When a robot arm overruns its first axis, a dog on the turning part hits an upright post, and this part holds that post on the cast base. The origin is the post's axis on the base's flat seat, with y along the blow; the seat reaches 14 mm toward the arm and 35 mm each way in y, and has two M10 threads at y = ±21. The post has a Ø16 pressed seat 20 mm long, and it must be possible to drive a bent one out and press in another. The dog strikes 50 mm over the seat with 2.4 kN at full motor torque and up to 11 kN in a crash, and its underside passes at 42 mm. 500 a year, indoors.

The post has to bend before its holder gives way, so the block is solid C45 steel, milled from bar and blackened.

It is 20 mm high, the whole length of the post's seat, and stays 22 mm under the passing dog. The 16 mm hole is reamed right through: with the block off the base, a punch from below drives the bent post out. A hard crash bends the post by about 40°, and the 35 mm that stand out of the block then reach 35 mm × sin 40° = 22 mm along y, over the screw at 21 mm. Such a post is first sawn off close above the block, to let the key into that screw.

The length of 64 mm lies along the blow. In a crash the tipping moment is 11 kN × 50 mm = 550 N m. The screw on the lifting side is 53 mm from the edge the block tips on, so it sees about 10 kN, well within an M10's preload. Counterbores of 17 mm, 10 mm deep, sink the heads flush and still leave 10 mm of steel under them. The width of 26 mm leaves 4.5 mm beside each counterbore.

The model, in CadQuery:

```python
"""Stop block."""

import cadquery as cq

CLEAR = {3: 3.4, 4: 4.5, 5: 5.5, 6: 6.6, 8: 9, 10: 11}
STOP_BLOCK = (26, 64, 20)
STOP_SCREWS = [(0, -21), (0, 21)]
STOP_POST = (16, 14, 2, 55)

STOP_SEAT = STOP_BLOCK[2] - 10

stop = (
    cq.Workplane("XY")
    .box(*STOP_BLOCK, centered=(True, True, False))
    .edges("|Z")
    .fillet(3)
)

# screw seats and screw holes
stop = (
    stop.faces(">Z")
    .workplane(origin=(0, 0, STOP_BLOCK[2]))
    .pushPoints(STOP_SCREWS)
    .cboreHole(CLEAR[10], 17, STOP_BLOCK[2] - STOP_SEAT)
)

# post hole: a bent post is driven out through it
stop = (
    stop.faces(">Z")
    .workplane(origin=(0, 0, STOP_BLOCK[2]))
    .hole(STOP_POST[0])
)

result = stop
```
